- Keeps rain and ice off a spring-loaded latch on top of a pole fuse, and stops the latch's tail when the fuse is open.
- Datum: the top of a flat copper terminal, 20 mm wide, on the insulator's axis; forward is towards the latch.
- Held by the two M8 screws that clamp the terminal, 9.5 mm ahead of and behind the axis, with 15 mm washers.
- Latch spring: 20 mm across, standing 43 mm forward.
- Latch pivot: 80 mm forward.
- Latch tail: its top corner is 33 mm forward and 27.5 mm up when closed. It may rise 2 mm, then pushes up with about 90 N.
- Two bracket cheeks, 24 mm apart inside and 28 mm outside, stand beside the latch; their top edges will be cut to suit.
- Highest point: 40 mm. Outdoors, -40 to +40 °C. 20,000 a year.

One strip can be foot, stop and roof. It is 3 mm mild steel, stamped, bent at a radius of 3 mm and hot-dip galvanised.

The foot lies on the terminal and is 20 mm wide like it, with 9 mm holes for the screws. The strip then turns straight up, its faces 25 and 28 mm forward. That clears the washers behind and leaves 5 mm to the spring in front.

The roof's underside is 29.5 mm up, which gives the latch tail its 2 mm. The tail strikes 16 mm in front of the front washer's edge, so 90 N bends the 20 x 3 mm foot with about 50 MPa.

From 35 mm forward the strip widens to 28 mm and covers both cheeks. Beyond 72 mm it slopes down at 30° and ends about 110 mm forward, past the pivot, so that water runs off in front of it.

The part in build123d (millimetres):

```python
"""Hood."""

from math import cos, radians, sin
from build123d import *

SIDE = Plane((0, 0, 0), x_dir=(0, -1, 0), z_dir=(-1, 0, 0))


def polar(r, angle, centre=(0, 0)):
    return centre[0] + r * cos(radians(angle)), centre[1] + r * sin(radians(angle))


def at(u, z, x=0):
    return Pos(x, -u, z)


CLEAR = {5: 5.5, 8: 9, 12: 14}
HEIGHT = 470
POST_Z = 38
POST_L = 394
BOLT_U = (-9.5, 9.5)
TOP_Z = POST_Z + POST_L + 0.5  # the metal seat on top of the insulator, under the bracket and the terminal
SHEET_T = 2
HINGE_U = 126
BUS_T = 3
HOOD_W, HOOD_T, HOOD_SLOPE, HOOD_KNEE, HOOD_L, HOOD_U, HOOD_SHOULDER, FOOT_W = 28, 3, 30, 72, 41, (-44, 25), 35, 20
BUS_Z = TOP_Z + SHEET_T + BUS_T
HOOD = ((HOOD_U[0], HOOD_T / 2), 0, HOOD_T, [HOOD_U[1] - HOOD_T - HOOD_U[0], (90, HOOD_T), HEIGHT - BUS_Z - 4 * HOOD_T, (-90, HOOD_T),
                                                    HOOD_KNEE - HOOD_U[1] - 2 * HOOD_T, (-HOOD_SLOPE, HOOD_T), HOOD_L])


def outline(corners):
    """A face through corners (x, y) or (x, y, radius)."""
    with BuildSketch() as face:
        Polygon(*[c[:2] for c in corners], align=None)
        for x, y, *r in corners:
            if r:
                fillet(face.vertices().sort_by_distance((x, y))[0], r[0])
    return face.sketch


def mirrored(half):
    return half + [(-x, *rest) for x, *rest in reversed(half)]


def section(start, heading, t, run):
    """The side section of a bent strip."""
    with BuildSketch() as face:
        with BuildLine():
            ends = []
            for side in (t / 2, -t / 2):
                here, way = polar(side, heading + 90, start), heading
                ends.append(here)
                for step in run:
                    if isinstance(step, tuple):
                        turn, hand = step[0], 1 if step[0] > 0 else -1
                        r = step[1] + t / 2 - hand * side
                        centre = polar(r, way + 90 * hand, here)
                        middle, to = (polar(r, way - 90 * hand + part * turn, centre) for part in (0.5, 1))
                        ThreePointArc(here, middle, to)
                        here, way = to, way + turn
                    elif step:
                        Line(here, here := polar(step, way, here))
                ends.append(here)
            Line(ends[0], ends[2])
            Line(ends[1], ends[3])
        make_face()
    return face.sketch


def slab(face, width):
    """A side outline, spread evenly across x."""
    return extrude(SIDE * face, amount=width / 2, both=True, mode=Mode.PRIVATE)


with BuildPart() as part:
    add(slab(section(*HOOD), HOOD_W))
    with BuildSketch():
        add(outline(mirrored([(FOOT_W / 2, -HOOD_U[0], 3), (FOOT_W / 2, -HOOD_SHOULDER, 1.5), (HOOD_W / 2, -HOOD_SHOULDER, 1.5), (HOOD_W / 2, -HINGE_U)])))
    extrude(amount=HEIGHT - BUS_Z, dir=(0, 0, 1), mode=Mode.INTERSECT)
    with Locations(*[at(u, 0) for u in BOLT_U]):
        Hole(CLEAR[8] / 2)

result = part.part
```
